One finger opens an acid tap with this lever, using no more than 25 N. Pulled right out it must stay open; let go earlier, it must fall shut. Pressed in until its blade meets the cap, it must also open the tap, but only while held.

Put the datum on the pivot axis. The lever hangs on a Ø4.5 pin through the tap's sliding stem, which is Ø13 with flats 10.5 mm apart and an end rounded at 5.25 mm about the pin. With the tap shut, the cap's flat face lies 7.2 mm behind the pivot, and it is flat out to 13.6 mm from the stem's axis. The lever must work against that face to draw the stem out by 13.5 mm, while a spring pulls back with 36 N rising to 63 N. When shut, it must not hold the stem off its seat.

Above the stem there is free room for the finger. Acid may drip on it. 20,000 a year.

The lever is its own cam. Its lower end is a flat 20.7 mm from the pivot, that is 7.2 + 13.5, and comes to rest on the cap after 104° of swing. A spiral heel leads up to it.

The spiral keeps an arm of 7.7 to 9 mm, so the lever falls shut when let go. PP rubs on PP with a friction of about 0.3, which takes up to 0.3 × 19 = 5.7 mm of that arm at the cap and 0.3 × 2.25 = 0.7 mm at the pin. A round heel of 6 mm radius that tips past centre has an arm under 0.3 × 20 = 6 mm in the last 30° of its pull: on a dry cap it sticks there, and acid runs on.

A nose on the web's end, 1 mm high, holds the lever open. It meets the cap about 15° before the end of the pull, slides toward the stem and drops into a recess there about 6° before the end. Until it drops, its arm is at least 8 mm and friction takes 0.3 × 21 + 0.7 = 7 mm, so the lever still falls shut; from there on it stays open. The web then meets the stem's flat and ends the pull.

The recess is asked of the cap's designer: Ø18 round the stem's hole and 1.3 mm deep, with a sharp edge. It leaves 1.7 mm of the cap's 3 mm wall, and the cheeks bear outside it. Without it the lever doesn't stay open on a slippery cap.

The tap's own spring keeps the nose in. To shut the lever, the finger lifts the nose over the recess's edge, with about 6 N at the tip on a slippery cap and 18 N on a dry one. The tip is 66 mm from the pivot, and opening takes most where the nose meets the cap: 60 × (12 + 5.8 + 0.7)/66 = 17 N.

The back falls away from the cap by up to 1 mm, so the shut lever has slack and the spring's whole force reaches the seat.

Pressed in by 30.5°, the lever turns on the back's upper corner and draws the stem out about 6.5 mm. The arm is still 9.6 mm there, and friction takes only 0.3 × 13.7 = 4 mm of it, so the lever falls shut when let go.

It is moulded in PP as a channel, 22 mm wide, with a 2.5 mm web and cheeks about 4 mm thick that straddle the stem. The knee stays solid, where bending is greatest. The blade leans back over the tap. Side pins form the Ø4.7 pivot holes, countersunk for the pin's heads.

CAD program (FreeCAD, mm):

```python
"""Tap lever. About the pivot: x is up, z points outward along the stem. The spiral heel draws the stem out; then the nose drops into the cap's recess and holds the lever open."""

import FreeCAD as App
import Part
from FreeCAD import Vector
from math import cos, radians, sin, tan

DRAFT = 0.5
PLAY = 0.5  # running fits, on the diameter
ROD_D = 13
ROD_AF = 10.5
PIN_D, PIN_SINK_D, LEVER_BACK, LEVER_FRONT, LEVER_LEAN, TAP_LIFT = 4.5, 5.7, 7.2, 8, 14, 13.5
PIN_HOLE, LEVER_W, LEVER_WEB = PIN_D + 0.2, 22, LEVER_FRONT - (ROD_AF + PLAY) / 2
LEVER_SLACK = 0.9  # the lever's back falls away from the cap, so it can't hold the stem off its seat
HEEL_ARM, HEEL_SWINGS = 8.5, (77, 55, 33, 11)  # the spiral's corners, by the swing that brings each onto the cap
NOSE_H, NOSE_AT, NOSE_W = 1, 6.4, 6  # drops into a recess in the cap, 18 across and 1.3 deep
KNEE_H, BLADE_L, BLADE_T, BLADE_LEAN = 20.5, 52.5, 5.6, 47


def leaning(along, across, angle, origin=(0, 0)):
    """A point of the lever's profile, measured along and across a line that leans back over the tap."""
    s, c = sin(radians(angle)), cos(radians(angle))
    return origin[0] + along * c + across * s, origin[1] + across * c - along * s


TOE, KNEE = leaning(-LEVER_BACK - TAP_LIFT, LEVER_FRONT, LEVER_LEAN), leaning(KNEE_H, LEVER_FRONT, LEVER_LEAN)


def outline(*corners):
    """A block whose profile runs through corners (u, v) or (u, v, radius)."""
    points = [Vector(c[0], -LEVER_W, c[1]) for c in corners]
    block = Part.Face(Part.makePolygon(points + points[:1])).extrude(Vector(0, 2 * LEVER_W, 0))
    for u, v, radius in (c for c in corners if len(c) == 3):
        corner = Vector(u, 0, v)
        edge = min(block.Edges, key=lambda e: e.CenterOfMass.distanceToPoint(corner))
        block = block.makeFillet(radius, [edge])
    return block


def thinned(piece, width, start, end, draft=DRAFT):
    """Drafts the piece's two sides: it is width across y at height start, and narrows toward end."""
    narrow = width / 2 - abs(end - start) * tan(radians(draft))
    points = [
        Vector(-100, y, z)
        for y, z in ((-width / 2, start), (width / 2, start), (narrow, end), (-narrow, end))
    ]
    wedge = Part.Face(Part.makePolygon(points + points[:1])).extrude(Vector(200, 0, 0))
    return piece.common(wedge)


def pivot_hole():
    """The pin's hole through both cheeks, countersunk at each end."""
    end = LEVER_W / 2
    sink = end - (PIN_SINK_D - PIN_HOLE) / 2 / tan(radians(30))
    hole = Part.makeCylinder(PIN_HOLE / 2, 2 * sink, Vector(0, -sink, 0), Vector(0, 1, 0))
    sinks = [
        Part.makeCone(PIN_HOLE / 2, PIN_SINK_D / 2, end - sink, Vector(0, side * sink, 0), Vector(0, side, 0))
        for side in (-1, 1)
    ]
    return hole.multiFuse(sinks)


def lever_channel():
    """Room for the stem between the cheeks; it leaves the knee solid and deepens again under the blade."""
    toe, shin = [leaning(along, LEVER_FRONT - LEVER_WEB, LEVER_LEAN) for along in (-2 * KNEE_H, KNEE_H / 3)]
    knee, tip = leaning(0, -BLADE_T - 1, BLADE_LEAN, KNEE), leaning(BLADE_L - 6, -LEVER_WEB, BLADE_LEAN, KNEE)
    channel = outline(toe, (*shin, 2.5), knee, tip, (tip[0] + 3, -BLADE_L), (toe[0], -BLADE_L))
    return thinned(channel, ROD_D + PLAY, LEVER_FRONT + TAP_LIFT, -BLADE_L, -DRAFT)


heel = leaning(-LEVER_BACK - TAP_LIFT, 2.8, LEVER_LEAN)
spiral = []
for swing in HEEL_SWINGS:  # the arm stays longer than friction can take up, so the lever falls shut
    reach = LEVER_BACK - LEVER_SLACK + HEEL_ARM * radians(swing)
    spiral.append((*leaning(-HEEL_ARM, -reach, swing), 0.8 * reach))
tip, under, throat = [leaning(*p, BLADE_LEAN, KNEE) for p in ((BLADE_L, 0), (BLADE_L, -BLADE_T), (0, -BLADE_T))]
lever = outline((*TOE, 1.5), (*heel, 2), *spiral, (15.5, -LEVER_BACK, 1.5), (*throat, 1.2),
                (*under, 2.5), (*tip, 2.5), (*KNEE, 5))
lever = thinned(lever, LEVER_W, TOE[1], -BLADE_L)
# Edges that run across the lever are centred on y = 0; the rest outline its two sides
lever = lever.makeFillet(1, [e for e in lever.Edges if abs(e.CenterOfMass.y) > 1])
# The nose stands on the web's end, between the cheeks
root, ridge = leaning(-20, 4, LEVER_LEAN), leaning(-LEVER_BACK - TAP_LIFT - NOSE_H, NOSE_AT, LEVER_LEAN)
nose = thinned(outline((0, 0), root, (*ridge, 0.3), TOE), NOSE_W, LEVER_FRONT + TAP_LIFT, -BLADE_L)
lever = lever.fuse(nose).cut(lever_channel()).cut(pivot_hole())

result = lever.removeSplitter()
Part.show(result)
```
